The cable room of a 12 kV breaker panel may be opened only when the cables are earthed, so its lift-off door must be held by a bolt and must itself work a shutter. From the panel's centre line, the frame's front and the floor, the door hangs by studs in keyholes at ±197 mm, 122 and 707 mm up, comes free after rising 8 mm and can rise 12; its face is flush with a cover 20 mm before the frame that starts 761 mm up, above an 80 mm plinth and between panels that start at ±210 mm. The bolt's foot, 8 mm wide, waits at 70 mm, 12 to 15 mm behind the frame's front and 748.5 mm up; the shutter's foot rests at 76 to 88 mm, 55 mm behind and 747 mm up. A handle is riveted at ±151 mm, 736 mm up; the room is damp, the enclosure is IP4X, and 600 are needed a year.

Bolt and shutter both need something of the door to act on, and a tongue on its top edge serves them together. It spans 50 to 90 mm from the centre line, which covers both feet, and reaches 62 mm behind the frame's front, 7 mm past the shutter's foot. Its top lies 747 mm up. With the bolt down the door can rise only 1.5 mm, far less than the 8 mm that frees it.

The door is a shallow pan of 2 mm DC01, laser-cut with its tongue and folded on four sides, so the face stays stiff. About 0.337 m² of sheet, with the strip described below, weighs 5.3 kg, which one person can lift off. The 19.5 mm edges end 0.5 mm before the frame. At 416 × 671 mm the pan leaves 2 mm to each panel's edge, and even fully raised its top edge stays 2 mm below the cover. At rest, though, this leaves a slot 14 mm high above the pan, 12 mm over the handle, while IP4X must keep out a 1 mm wire. A 2 mm strip as wide as the door therefore stands 25 mm above the top edge, joggled to pass 0.5 mm before the cover. It is stitch-welded into the groove over the top bend before coating, and its foot lies behind the handle, whose designer is asked for rivets 2 mm longer. The strip stands before the cover's lowest 11 mm, so the cover must go on before the door, and can be drawn straight off only once the cables are earthed and the door is off. Behind the strip the slot is still open at both ends, so the frame's designer is asked to weld a 2 mm plate to each side of the frame, flush with its front, from 735 to 770 mm up and inward to 100 mm from the centre line, and 0.5 mm clear of the drive room's cheek, which slides in past it. The 100 mm test wire, pushed in from the door's side at 208 mm, then ends 8 mm short of the opening, and the tongue passes 10 mm clear. The lower edge hangs 76 mm up, in front of the plinth, which is flush with the frame; at 82 mm it would leave a slot of 2 mm. The door's four corners, where the folded edges leave gaps of 3.5 mm, are welded shut before coating.

Two 5.5 mm holes take screws for the upper studs; the lower ones are welded on, 46 mm above the lower edge, before powder coating. The paint on studs and keyholes insulates the door from the earthed frame, so they can't earth it. An M5 earthing stud is therefore welded inside it, 150 mm left of the centre line and 300 mm up, and masked from the paint. A 2.5 mm² flexible lead with an in-line plug joins it to a like stud, which the frame's designer is asked to weld inside the left post. The plug is pulled when the door is lifted off, and must be pushed home before the door is hung again.

The part in CadQuery (millimetres), with the corner welds and the earthing stud as notes:

```python
"""Feeder cable door."""

import cadquery as cq

SHEET = 2  # enclosure
DOOR, DOOR_GAP = 20, 2  # how far doors and covers stand proud, and short of the panel's edge

# Feeder panel
width = 420
floor = 505  # underside of the tank
half = width / 2
step = floor + 255
door_top = step - 13

EDGE_SCREW = 13
DOOR_BOTTOM, DOOR_STUD, DOOR_TONGUE = 76, 40, 82  # the lower edge hangs before the plinth
HANDLE_RIVET = (59, 11)
STRIP_FOOT, STRIP_RISE, STRIP_GAP = 17, 25, 0.5  # below and above the top edge; before the cover
INPUTS = [(70, 80), (70, -80)]


def block(width, height, depth, y, z, axis, r):
    """A block standing on z, with its two front edges along the axis rounded."""
    return (
        cq.Workplane("XY", origin=(0, y, z))
        .box(width, depth, height, centered=(True, False, False))
        .edges(f"|{axis} and <Y")
        .fillet(r)
    )


def pan(width, height, depth, t):
    """A door or cover with four folded edges: its face on y = 0, its lower edge on z = 0."""
    bend, corner = 2 * t, 2 * t + 0.5
    face = cq.Workplane("XY", origin=(0, 0, bend)).box(
        width - 2 * bend, t, height - 2 * bend, centered=(True, False, False)
    )
    sides = block(width, height - 2 * corner, depth, 0, corner, "Z", 2 * t).cut(
        block(width - 2 * t, height - 2 * corner, depth - t, t, corner, "Z", t)
    )
    ends = block(width - 2 * corner, height, depth, 0, 0, "X", 2 * t).cut(
        block(width - 2 * corner, height - 2 * t, depth - t, t, t, "X", t)
    )
    return face.union(sides).union(ends)


LEG = 10

high = door_top - DOOR_BOTTOM

# tongue under the door bolt and the shutter
tongue = (
    cq.Workplane("XY", origin=(INPUTS[1][0], LEG, high - SHEET))
    .box(40, DOOR_TONGUE - LEG, SHEET, centered=(True, False, False))
    .edges("|Z")
    .fillet(2)
)

# strip before the slot under the cover; its joggle ends 2 above the top edge, to clear the cover when raised
strip = (
    cq.Workplane("YZ", origin=(DOOR_GAP - half, 0, 0))
    .polyline(
        [
            (0, high - STRIP_FOOT),
            (0, high),
            (-STRIP_GAP, high + 2),
            (-STRIP_GAP, high + STRIP_RISE),
            (-STRIP_GAP - SHEET, high + STRIP_RISE),
            (-STRIP_GAP - SHEET, high + 2),
            (-SHEET, high),
            (-SHEET, high - STRIP_FOOT),
        ]
    )
    .close()
    .extrude(width - 2 * DOOR_GAP)
)

studs = (
    cq.Workplane("XZ")
    .pushPoints([(x, high - DOOR_STUD) for x in (EDGE_SCREW - half, half - EDGE_SCREW)])
    .circle(5.5 / 2)
    .extrude(-SHEET)
)

# through the strip and the door
rivets = (
    cq.Workplane("XZ", origin=(0, -SHEET, 0))
    .pushPoints([(x, high - HANDLE_RIVET[1]) for x in (HANDLE_RIVET[0] - half, half - HANDLE_RIVET[0])])
    .circle(4.1 / 2)
    .extrude(-2 * SHEET)
)

# Before coating, weld the four corners shut, and an M5 earthing stud inside, 150 left of the centre line
# and 300 above the floor; mask the stud from the paint.
result = (
    pan(width - 2 * DOOR_GAP, high, DOOR - 0.5, SHEET)
    .union(tongue)
    .union(strip)
    .cut(studs)
    .cut(rivets)
)
```
